Between a flat copper strip and a breaker terminal there is a gap of 38 mm, and this part bridges it for one pole at 160 A continuous. An M8 screw runs through strip, part and terminal and clamps them with about 5 kN.

The strip has a 10.5 hole on the same axis, filled by a nut's shank that ends 0.3 below its surface. On the way the part passes a 17 mm hole in an insulating cover and enters an 18 mm well in the breaker. The fitter puts it on by hand, either way round. Three are used side by side, so their lengths must match. The joints are in indoor air and are not retightened. Order quantity: 30,000 a year.

Current and clamping force take the same path here, so a plain thick tube is enough. I use copper ETP: 16 outside and 8.4 inside gives 146 mm², which puts 160 A at 1.1 A/mm² and 5 kN at 34 MPa. The outside leaves 0.5 all round in the cover's hole.

On the strip the contact ring lies between the 10.5 hole and the chamfer at 15.4. That is 100 mm², so the joint is pressed with 50 MPa.

It is parted from drawn tube on a lathe, and both ends are faced to a length of 38 so that they are flat and equal. The outer edges have a 0.3 chamfer, so they enter the holes without scraping. Tin plating keeps the faces from oxidising. Both ends are alike, so it cannot go on the wrong way.

The model, in OpenSCAD:

```openscad
// Connector tube.

$fn = 96;

WALL = 2;
FLOOR = 7;
STRIP_T = 3;
STRIP_TOP = FLOOR - WALL;
STRIP_BED = STRIP_TOP - STRIP_T;
STAND_OFF = 16;
BREAKER_TERMINAL_H = 20;  // from the breaker's back to the underside of its terminals
TUBE_D = 16;
TUBE_BORE = 8.4;
TUBE_L = STRIP_BED + STAND_OFF + BREAKER_TERMINAL_H;
CHAMFER = 0.3;

eps = 0.01;

module tube() {
    difference() {
        union() {
            cylinder(h = CHAMFER, r1 = TUBE_D / 2 - CHAMFER, r2 = TUBE_D / 2);
            translate([0, 0, CHAMFER])
                cylinder(h = TUBE_L - 2 * CHAMFER, d = TUBE_D);
            translate([0, 0, TUBE_L - CHAMFER])
                cylinder(h = CHAMFER, r1 = TUBE_D / 2, r2 = TUBE_D / 2 - CHAMFER);
        }
        translate([0, 0, -eps])
            cylinder(h = TUBE_L + 2 * eps, d = TUBE_BORE);
    }
}

tube();
```
